The left hand of a retro toy robot: a gripper that can hook a 10 g accessory and turns at the wrist.

Datum: the centre of the wrist face; the forearm's axis runs up from it.

- The arm hangs 20° out from vertical, yet the hand should look upright from the front.
- The cuff closes round the part from left and right. Its floor is 2 mm thick with an 8.4 mm bore; above is a 13.6 mm room.
- An O-ring, 9.5 × 1.5 mm, lies on the floor, squeezed to 1.2 mm.
- A stop in the cuff fills 90° on the outer side, outward from radius 3.8 mm, between 5.4 and 6.6 mm up. Travel is 90° each way.
- With the arm at rest, the hip's cap is 12.9 mm inboard of the datum, between 8 and 19 mm below it.
- Loads: 25 N across the tip, 90 N pull, 0.45 N m on the stop.
- Gloss black, 30,000 a year.

Hand and wrist peg are one ABS moulding, so no joint between them has to carry the 90 N.

The fingers form a C, open at the bottom, that an accessory can hang in by a handle 5 to 6 mm thick, slid in from the front. The room inside is 7 mm across and the mouth 4.2 mm, so anything thinner than the mouth drops out while the arm hangs. Their outline is turned 20° against the wrist face, which makes the hand look upright on a slanting arm. It also stays short of the hip's cap.

The hand is 10 mm thick. It is cored from behind, which leaves a front wall of 2.3 mm and keeps the gloss side free of sink marks.

The peg has an 8 mm journal and a 12.6 mm head, 1.8 mm thick, that can't pass the 8.4 mm bore. The ring fits between head and floor. On the head, a lug 90° wide meets the cuff's stop after a quarter turn either way. A 4 mm bore keeps the peg's wall at 2 mm. With 25 N at the tip, 21 mm away, the peg bends at 525 N mm / 47 mm³ = 11 MPa.

The part in CadQuery (millimetres):

```python
"""Left claw. Origin on the datum; Y runs up the forearm's axis, X to the robot's left, Z to the front of the hand."""

import math
import cadquery as cq

ARM_SPREAD = 20
WALL = 2
THIN_WALL = 1.6
DRAFT, RIB_DRAFT, LEAD_IN = 1, 0.6, 0.3
SLIP = 0.05
EASE = 0.1
RUN = 0.15
FINE_LINE_W = 0.5
WRIST_RING = (9.5, 1.5, 1.2)
WRIST_JOURNAL_D = 8
RING_STRETCH = 0.2
WRIST_HEAD_D = 12.6
WRIST_HEAD_T = 1.8
WRIST_BORE = 4
WRIST_LUG, WRIST_LUG_T = 90, 1.6  # degrees wide, thickness
WRIST_TOP = WALL + WRIST_RING[2] + WRIST_HEAD_T + WRIST_LUG_T
CLAW_T, CLAW_EDGE, CLAW_WALL = 10, 1.8, 2.2
CLAW_WRIST = 7
CLAW = [(0.6, -21.3, 2.6), (10.3, -17.6, 8), (12.5, -7.6, 8), (CLAW_WRIST, CLAW_WRIST * math.tan(math.radians(ARM_SPREAD)), 2.2),
        (-CLAW_WRIST, -CLAW_WRIST * math.tan(math.radians(ARM_SPREAD)), 2.2), (-12.5, -7.4, 6), (-11.2, -14.8, 8), (-8.6, -18.6, 2.6),
        (-2.6, -18, 2.5), (-5.4, -10.6, 3), (-3.2, -7.6, 2), (1, -7.8, 2), (3.6, -12.4, 3), (0.6, -15.8, 2.3)]
CLAW_PALM, KNUCKLE = [(2.8, -6.4, 0.6), (4.2, -2.2, 0.6), (-3.6, -3.4, 0.6), (-2.9, -6.4, 0.6)], (5.8, 10.8, -10.8)  # from x, to x, y
CLAW_CORE = [(2.6, -18.6, 0.7), (8.6, -15.6, 4), (9.6, -7.4, 2), (6.1, -0.7, 1), (-5, -4, 1.5), (-10, -8.4, 2), (-8.4, -15.8, 0.8),
             (-5.6, -16, 0.8), (-7.6, -9.4, 2), (-4, -5.8, 1.5), (2.8, -5.4, 2), (5.8, -10, 3), (5.6, -13.2, 2), (2.7, -16.7, 0.7)]
UPRIGHT = cq.Location(cq.Plane(origin=(0, 0, 0), xDir=(-1, 0, 0), normal=(0, 1, 0)))  # for what is drawn along Z and stands along Y


def tan(degrees):
    return math.tan(math.radians(degrees))


def polar(r, degrees):
    return r * math.cos(math.radians(degrees)), r * math.sin(math.radians(degrees))


def outline(corners, z=0, inset=0):
    """A wire at height z through corners (x, y, radius), anticlockwise, drawn in by inset."""
    points, bends = [cq.Vector(x, y, z) for x, y, _ in corners], []
    for k, (point, (_, _, radius)) in enumerate(zip(points, corners)):
        a, b = (point - points[k - 1]).normalized(), (points[(k + 1) % len(points)] - point).normalized()
        turn = math.atan2(a.cross(b).z, a.dot(b))
        point = point + cq.Vector(-a.y - b.y, a.x + b.x, 0) * (inset / (1 + a.dot(b)))
        radius = max(radius - inset * math.copysign(1, turn), min(radius, 0.4))
        run = radius * math.tan(abs(turn) / 2)
        middle = point + (b - a).normalized() * (radius * (1 / math.cos(turn / 2) - 1))
        bends.append((point - a * run, middle, point + b * run))
    edges = []
    for bend, following in zip(bends, bends[1:] + bends[:1]):
        edges.append(cq.Edge.makeThreePointArc(*bend))
        edges.append(cq.Edge.makeLine(bend[2], following[0]))
    return cq.Wire.assembleEdges(edges)


def tapered(wire, height, draft):
    return cq.Workplane(obj=wire).toPending().extrude(height, taper=draft)


def slab(z0, z1):
    """The room of a flange that is parted through its axis: both faces are drafted along Y."""
    reach = 20
    lean = reach * tan(RIB_DRAFT)
    return (
        cq.Workplane("YZ")
        .polyline([(-reach, z0 + lean), (0, z0), (reach, z0 + lean), (reach, z1 - lean), (0, z1), (-reach, z1 - lean)])
        .close()
        .extrude(reach, both=True)
    )


def turned(profile):
    """Revolves a profile of corners (radius, height) about Z."""
    return cq.Workplane("XZ").polyline(profile).close().revolve(360, (0, 0, 0), (0, 1, 0))


def faceted(corners, rows):
    """Lofts straight through rows (z, inset, blend); each crease is rounded over blend to either side.
    The last row only gives the direction in which the top face runs on."""
    def mix(a, b, share):
        return tuple(p + (q - p) * share for p, q in zip(a[:2], b[:2]))

    def toward(a, b, length):
        return mix(a, b, length / math.dist(a[:2], b[:2]))

    runs, last = [], rows[0][:2]
    for before, row, after in zip(rows, rows[1:], rows[2:]):
        start, end = toward(row, before, row[2]), toward(row, after, row[2])
        runs.append([last, start])
        runs.append([start, mix(mix(start, end, 0.5), row, 0.5), end])
        last = end
    skins = [cq.Solid.makeLoft([outline(corners, *point) for point in run], len(run) == 2).Faces() for run in runs]
    shell = cq.Shell.makeShell([skins[0][-2], *(f for skin in skins for f in skin[:-2]), skins[-1][-1]])
    return cq.Solid.makeSolid(shell).fix()


def groove(skin, start, end, width):
    """A V-groove's cutter, which follows the top of the skin above the line from start to end."""
    start, end = cq.Vector(*start, 0), cq.Vector(*end, 0)
    along = (end - start).normalized()

    def section(share):
        foot = start + (end - start) * share
        ray = cq.Edge.makeLine(foot, foot + cq.Vector(0, 0, CLAW_T)).intersect(skin)
        point = max((v.Center() for v in ray.Vertices()), key=lambda p: p.z)
        face = skin.facesIntersectedByLine(foot, cq.Vector(0, 0, 1), direction="AlongAxis")[0]
        normal = face.normalAt(point).normalized()
        across = normal.cross(along).normalized()
        return cq.Wire.makePolygon([point - normal * (width / 2), point + (normal * 0.2 + across * 0.7) * width,
                                    point + (normal * 0.2 - across * 0.7) * width], close=True)

    steps = math.ceil((end - start).Length / 0.4)
    return cq.Solid.makeLoft([section(k / steps) for k in range(steps + 1)])


def claw_body():
    """Hangs from the middle of the wrist; the fingers lie in the XY plane."""
    half = faceted(CLAW, [(0, 0, 0), (CLAW_T / 2 - CLAW_EDGE, 0.12, 0.8), (CLAW_T / 2, CLAW_EDGE, 0.4), (CLAW_T / 2, CLAW_T / 2, 0)])
    return cq.Workplane(obj=half).mirror("XY", union=True)


WRIST_HUB = WRIST_BORE / 2 + THIN_WALL  # radius of the peg beside its stop lug


def make_wrist():
    """The journal, the head that holds it and the stop lug, along Z."""
    bore, _, room = WRIST_RING
    head = WALL + room

    # Passes a wall from z = 0, and ends in the spigot that holds the friction ring
    r, spigot, step = WRIST_JOURNAL_D / 2, (bore + RING_STRETCH) / 2, WALL + RUN
    journal = turned([(0, -CLAW_EDGE), (r + LEAD_IN, -CLAW_EDGE), (r + LEAD_IN, 0), (r, LEAD_IN), (r, step - LEAD_IN), (r + LEAD_IN, step),
                      (spigot, step + SLIP), (spigot, head + LEAD_IN), (0, head + LEAD_IN)])

    # A round flange with a lead-in on both rims
    r, edge, z0, z1 = WRIST_HEAD_D / 2, LEAD_IN + EASE, head, head + WRIST_HEAD_T
    disc = turned([(0, z0 - EASE), (r - edge, z0 - EASE), (r, z0 + LEAD_IN), (r, z1 - LEAD_IN), (r - edge, z1 + EASE), (0, z1 + EASE)])
    disc = disc.intersect(slab(z0, z1))

    r = WRIST_HEAD_D / 2 - LEAD_IN
    lug = (
        cq.Workplane("XY", origin=(0, 0, head))
        .moveTo(*polar(WRIST_HUB, -WRIST_LUG / 2))
        .lineTo(*polar(r, -WRIST_LUG / 2))
        .threePointArc((r, 0), polar(r, WRIST_LUG / 2))
        .lineTo(*polar(WRIST_HUB, WRIST_LUG / 2))
        .threePointArc((-WRIST_HUB, 0), polar(WRIST_HUB, -WRIST_LUG / 2))
        .close()
        .extrude(WRIST_TOP + 1 - head)
        .intersect(slab(head + 1, WRIST_TOP))
    )
    return journal.union(disc).union(lug)


def make_left_claw():
    x0, x1, y = KNUCKLE
    claw = claw_body()
    skin = claw.val()
    for s in (1, -1):
        claw = claw.cut(cq.Workplane(obj=groove(skin, (s * x0, y), (s * x1, y), FINE_LINE_W)))

    palm_tip, palm_root, palm_draft = CLAW_T / 2 + 0.5, CLAW_T / 2 - 1.2, 20
    palm_h = palm_tip - palm_root
    palm = tapered(outline(CLAW_PALM, palm_root, -palm_h * tan(palm_draft)), palm_h, palm_draft)
    core = tapered(outline(CLAW_CORE, -CLAW_T / 2 - 0.1), CLAW_T - CLAW_WALL, DRAFT)

    top = WRIST_TOP + 1
    wrist_bore = cq.Solid.makeCone(WRIST_BORE / 2, WRIST_BORE / 2 + top * tan(DRAFT), top)
    return (
        claw.union(palm)
        .rotate((0, 0, 0), (0, 0, 1), -ARM_SPREAD)
        .union(cq.Workplane(obj=make_wrist().val().moved(UPRIGHT)))
        .cut(core.rotate((0, 0, 0), (0, 0, 1), -ARM_SPREAD))
        .cut(cq.Workplane(obj=wrist_bore.moved(UPRIGHT)))
    )


result = make_left_claw()
```
